A standard servo stands upright at the front of a school robot and swings a light pusher. This part holds it. Use the centre of the servo's case as datum, y to the rear, heights from the top of its ears.

The case is 40.5 x 20 mm and passes up through the ear level. The ears span 54 mm and have holes at (±24, ±5). Two posts, 5 mm across flats with M3 threads, stand behind the case at (-10.5, 14) and (9.5, 14). Their 7 mm washers end level with the ear tops. The pusher's horn turns 13 mm above the ears, so everything must stay below that.

The servo weighs about 52 g and rests on a foam pad. Pushing a can puts 0.15 N on the arm, 90 mm from its axis; if a hand stops the horn, the servo pushes with up to 1.1 N m. The servo should come off together with its mounting. We build 300 a year.

Ear tops and post washers share one level, so a flat plate can join them with no bends or steps. I rout it from 5 mm rigid PVC.

The plate is 61 x 27 mm, which covers the ears. Its window is 40.9 x 20.4 mm, 0.2 mm larger than the case on every side, so the window locates the servo and the screws only hold it up. The window's corners have a 1.6 mm radius for the cutter. A tongue at the back reaches y = 19 and takes the posts' screws in 3.4 mm holes.

Two 2.4 mm pilot holes over the ears' rear holes take tapping screws from below; 5 mm of PVC gives them enough thread for this load. Clearance holes lie over the front pair. A stalled servo's 1.1 N m presses near the window's ends with about 1,100 / 40.5 = 27 N, where the 3.3 mm front strip is well supported.

CAD program (FreeCAD, mm):

```python
"""Servo plate. Its window locates the servo, whose ears are screwed to its underside."""

import FreeCAD as App
import Part
from FreeCAD import Vector

SHEET = 5
M3_CLEAR = 3.4
CUTTER_R = 1.6  # inside corners of windows
DECK_Y = 24
POST_PITCH = 117
FRONT_POST_Y = DECK_Y - POST_PITCH / 2
SERVO_X = 5.5
SERVO_Y = -48.5
SERVO_L = 40.5
SERVO_W = 20
SERVO_OFFSET = 10
EAR_HOLES = (48, 10)
SERVO_MID = SERVO_X - SERVO_OFFSET
SERVO_PLATE_L, SERVO_PLATE_W, SERVO_PLAY = 61, 27, 0.2
EAR_SCREWS, EAR_PILOT = [(side * EAR_HOLES[0] / 2, EAR_HOLES[1] / 2) for side in (-1, 1)], 2.4
SERVO_POSTS = [(-15, FRONT_POST_Y), (5, FRONT_POST_Y)]


def corners(shape, points):
    centres = [(e, e.CenterOfMass) for e in shape.Edges]
    return [e for e, c in centres if any(abs(c.x - x) + abs(c.y - y) < 0.01 for x, y in points)]


def patch(x0, x1, y0, y1):
    return Part.makeBox(x1 - x0, y1 - y0, SHEET, Vector(x0, y0, 0))


def rounded_patch(length, width, radius):
    x, y = length / 2, width / 2
    box = patch(-x, x, -y, y)
    return box.makeFillet(radius, corners(box, [(-x, -y), (x, -y), (x, y), (-x, y)]))


SERVO_PLATE_HOLES = [(x, -y) for x, y in EAR_SCREWS] + [(x - SERVO_MID, y - SERVO_Y) for x, y in SERVO_POSTS]

(left, back), (right, _) = SERVO_PLATE_HOLES[-2:]
tongue = (left - SHEET, right + SHEET, 0, back + SHEET)

plate = rounded_patch(SERVO_PLATE_L, SERVO_PLATE_W, 3)
plate = plate.fuse(patch(*tongue)).removeSplitter()
plate = plate.makeFillet(2, corners(plate, [(x, y) for x in tongue[:2] for y in (SERVO_PLATE_W / 2, tongue[3])]))

window = rounded_patch(SERVO_L + 2 * SERVO_PLAY, SERVO_W + 2 * SERVO_PLAY, CUTTER_R)
holes = [Part.makeCylinder(M3_CLEAR / 2, SHEET, Vector(x, y, 0)) for x, y in SERVO_PLATE_HOLES]
pilots = [Part.makeCylinder(EAR_PILOT / 2, SHEET, Vector(x, y, 0)) for x, y in EAR_SCREWS]

result = plate.cut([window] + holes + pilots)
Part.show(result)
```
